Behind a furrow opener a sprung blade swings through 25°, and two identical pieces, each clamped to the opener's side by an M6 screw, guide it: one is the pivot inside the spring, the other the blade's stop and the rest for the spring's free leg. Starting from the opener's face, first comes the blade, 3 mm thick with a 13.3 mm hole for one piece and a slot of the same width for the other, and then the spring, 20 mm inside, 26 mm outside and about 19 mm long, which tightens by 0.3 mm in use. The spring's leg presses with about 130 N, soil gets everywhere, and forty are made a year.

The screw must clamp hard while the blade stays free, so the bush itself carries the clamping force. It is a stepped sleeve of stainless 304 with a 6.6 mm bore, pressed end-on against the opener.

The first step is a neck 13 mm across and 3.6 mm long. The 3 mm blade turns on it with 0.6 mm of end play, and grit can work its way out.

Then it widens to 18 mm. That shoulder keeps the blade on the neck, and the same length is the arbor for the spring. The coil still has 1.7 mm of room in diameter when it has tightened. The arbor is 20 mm long for 19 mm of spring, and a 24 mm flange at the end stops the coil from walking off.

As a stop, the neck meets the ends of the blade's slot, and the arbor beside it gives the spring's leg a smooth rest. One shape serves both places, so there is one turning set-up, with the neck cut first.

The model, in FreeCAD:

```python
"""Coverer bush."""

from math import dist

import FreeCAD as App
import Part
from FreeCAD import Vector

COVERER_T = 3
COVERER_PLAY = 0.3
NECK_D, ARBOR_D, ARBOR_L = 13, 18, 22  # the coverer's bushes


def chamfered(profile):
    """The points (r, z) of a turned profile; a third number is the chamfer at that corner."""
    points = []
    for k, (r, z, *size) in enumerate(profile):
        for near in (profile[k - 1], profile[(k + 1) % len(profile)])[:1 + len(size)]:
            share = size[0] / dist((r, z), near[:2]) if size else 0
            points.append((r + (near[0] - r) * share, z + (near[1] - z) * share))
    return points


NECK_L = COVERER_T + 2 * COVERER_PLAY
BUSH_L = NECK_L + ARBOR_L
COVERER_BUSH = [(3.3, 0, 0.3), (NECK_D / 2, 0, 0.3), (NECK_D / 2, NECK_L), (ARBOR_D / 2, NECK_L), (ARBOR_D / 2, BUSH_L - 2), (12, BUSH_L - 2), (12, BUSH_L, 0.5), (3.3, BUSH_L, 0.3)]

points = [Vector(r, 0, z) for r, z in chamfered(COVERER_BUSH)]
face = Part.Face(Part.makePolygon(points + points[:1]))
piece = face.revolve(Vector(0, 0, 0), Vector(0, 0, 1), 360)

result = piece
Part.show(result)
```
